In a three-stage ejector this piece catches the first air jet and blows it on into the next stage. Zero is where its seat begins in the surrounding tube; downstream is positive.

The tube's bore is 14.5 mm up to zero, closes to 13.9 by 0.6, then tapers to 13.5 at 22. The jet, 1.9 mm wide, ends at −4.5; leave a 1.5 mm gap. Two posts from that side, 2 × 1.5 mm at the root, 1.8 × 1.3 at the tip, where 0.4 mm chamfers leave a face of 1 × 1.3, and centred 6.2 off the axis, end at −1 and push with up to 11 N. The next nozzle's face is at 23.5; leave 2.5 mm there. It has two slots in line with those posts, 2.1 mm wide at their floors at 25.5, which run outward from its bell at radius 3.9, and must be held and clocked by them.

Carry a split rubber ring, 7.8 mm bore, 2 thick, 1.6 split, with its face at 5.2 and its split in line with one of those posts. It belongs to a flap valve, whose two leaves lie against the tube's bore from 9.4 to 21.7 and swing inward by 9°; leave them room. Seal the stages from each other. Damp air; 1,500 a year.

The gaps fix the length: the flange's face lies at −3 and the tip at 21. Between them a 5.6 mm bell leads to a 3.8 mm throat that opens to 4.2. These bores are my starting values for bench tests.

Acetal keeps its size in damp air, and one moulding gives posts, notches and bore together. The flange stops on the tube's cone. Behind it an 11 × 1.5 O-ring parts the stages, in a groove turned after moulding so that no seam runs under it.

Funnelled notches, 2 mm deep, take the incoming posts on their floors. Two posts of my own start from fins on the tube and end at 25.5. They stand within 10.4 mm, so the 11 mm O-ring passes over them in assembly.

The rubber ring sits on 8.4 mm behind a 10.2 mm collar, with a key in its split. Past the collar the nozzle slims to 6.4 mm by 9.4, where the leaves begin; swung in by 9°, they pass the posts with 0.7 mm to spare. A ring-shaped hollow thins the flange, and a flat sunk 0.8 mm keeps the gate's stub off the bore.

The part in CadQuery (millimetres):

```python
"""Second nozzle."""

import math
import cadquery as cq

EDGE = 0.3
PLAY = 0.05
DRAFT = 0.5
RELEASE = 0.1  # the draft of a short moulded face, as a length
MOULD_PLAY = 0.2  # the clearance of a moulded fit
GROOVE_W = 2.2
MOUTH_D = 14.8
BORE_STEP = 0.6
SEAT_L = 0.6
POST_W = 2
POST_T = 1.5
POST_LEAD = 0.4
POST_NOTCH_H, POST_FUNNEL = 2, 1
FIN_L, FIN_RAMP = 3.5, 2  # the second nozzle's posts stand on fins at its tip
SEAT, LENGTH = 17, 21
BELL_D, THROAT_AT, THROAT_D, EXIT_D = 5.6, 0.5, 3.8, 4.2
TUBE_D, GROOVE_D, NOTCH_FROM = 6.4, 11.5, 4
THIRD_SEAT = 43.5
FLANGE_H, STAGE_RING_AT, FLAP_AT = 3, 3.1, 5.2
GATE_SINK, GATE_FLAT_TO, GATE_FLAT_DRAFT = 0.8, 1, 3  # a flat on the flange keeps the gate's vestige off the body's bore
CORING_D, CORING_W, CORING_TO = 7, 1.3, 3.4  # hollows the second nozzle's flange
RING_SEAT_D, RING_SEAT_W, COLLAR_D, COLLAR_W, COLLAR_LEAD, KEY_W = 8.4, 2, 10.2, 0.9, 1.3, 1.6
POST_END = POST_NOTCH_H - FLANGE_H  # from the seat of the nozzle that the post stands in


def slope(angle):
    return math.tan(math.radians(angle))


def bore_r(at, steps):
    """Radius of the drafted bore of the cartridge body, the tube around the nozzles, behind so many nozzle seats.

    Here lengths count from the tube's mouth, 17 mm upstream of this nozzle's zero.
    """
    return (MOUTH_D - steps * BORE_STEP) / 2 - at * slope(DRAFT)


def turned(corners):
    """A solid of revolution about Z through (radius, height) corners."""
    return cq.Workplane("XZ").polyline(corners).close().revolve(360, (0, 0, 0), (0, 1, 0))


wide, narrow = bore_r(SEAT, 0), bore_r(SEAT + SEAT_L, 1)
flange = wide - MOULD_PLAY / 2
land = bore_r(SEAT + FLAP_AT, 1) - MOULD_PLAY / 2  # on both sides of the O-ring
tube, ring_end = TUBE_D / 2, FLAP_AT + RING_SEAT_W

cone = [(r, SEAT_L * (wide - r) / (wide - narrow)) for r in (flange, land)]
groove = [
    (land, FLAP_AT),
    (RING_SEAT_D / 2, FLAP_AT),
    (RING_SEAT_D / 2, ring_end),
    (COLLAR_D / 2, ring_end),
    (COLLAR_D / 2, ring_end + COLLAR_W),
]
barrel = [(tube, ring_end + COLLAR_W + COLLAR_LEAD), (tube, LENGTH - COLLAR_LEAD), (tube - RELEASE, LENGTH)]
# Bore: exit, throat and bell mouth
passage = [(EXIT_D / 2, LENGTH), (THROAT_D / 2, THROAT_AT), (BELL_D / 2, -FLANGE_H)]
nozzle = turned([(flange, -FLANGE_H)] + cone + groove + barrel + passage)

# Groove for the O-ring that parts this stage from the one before
nozzle = nozzle.cut(
    cq.Workplane("XY", origin=(0, 0, STAGE_RING_AT - GROOVE_W / 2))
    .circle(MOUTH_D / 2)
    .circle(GROOVE_D / 2)
    .extrude(GROOVE_W)
)

# Funnelled notches for the posts of the nozzle before
slot = (POST_W + MOULD_PLAY) / 2
flank = [(slot + POST_FUNNEL, -FLANGE_H), (slot, POST_FUNNEL - FLANGE_H), (slot - PLAY, POST_END)]
notch = flank + [(-x, z) for x, z in flank[::-1]]
for side in (1, -1):
    nozzle = nozzle.cut(
        cq.Workplane("XZ", origin=(0, side * NOTCH_FROM, 0))
        .polyline(notch)
        .close()
        .extrude(-side * MOUTH_D / 2)
    )

# The gate's flat, drafted to both sides; it stops short of the O-ring's groove
ridge = flange - GATE_SINK
eaves = ridge - flange * slope(GATE_FLAT_DRAFT)
nozzle = nozzle.cut(
    cq.Workplane("XY", origin=(0, 0, -FLANGE_H))
    .polyline([(-flange, eaves), (0, ridge), (flange, eaves), (flange, wide), (-flange, wide)])
    .close()
    .extrude(FLANGE_H + GATE_FLAT_TO)
)

# A key stands in the split of the flap's ring
key = (
    cq.Workplane("XY", origin=(0, 0, FLAP_AT))
    .circle(COLLAR_D / 2)
    .circle(RING_SEAT_D / 2 - EDGE)
    .extrude(RING_SEAT_W)
    .intersect(
        cq.Workplane("XY", origin=(0, -COLLAR_D / 2, FLAP_AT))
        .rect(KEY_W, COLLAR_D)
        .extrude(RING_SEAT_W)
    )
)
nozzle = nozzle.union(key)

inner, outer = CORING_D / 2, CORING_D / 2 + CORING_W
coring = turned([
    (inner, -FLANGE_H),
    (outer, -FLANGE_H),
    (outer - RELEASE, CORING_TO),
    (inner + RELEASE, CORING_TO),
])
nozzle = nozzle.cut(coring.faces(">Z").edges().fillet(0.4))

# Posts for the third nozzle
root, crest, tip, end = TUBE_D / 2 - EDGE, COLLAR_D / 2, LENGTH, THIRD_SEAT + POST_END - SEAT
post = [(root, tip - FIN_L), (crest, tip - FIN_L + FIN_RAMP), (crest, end), (crest - POST_T, end), (root, tip)]
for side in (1, -1):
    nozzle = nozzle.union(
        cq.Workplane("YZ")
        .polyline([(side * r, z) for r, z in post])
        .close()
        .extrude(POST_W / 2, both=True)
        .faces(">Z")
        .edges("|Y")
        .chamfer(POST_LEAD)
    )

result = nozzle
```
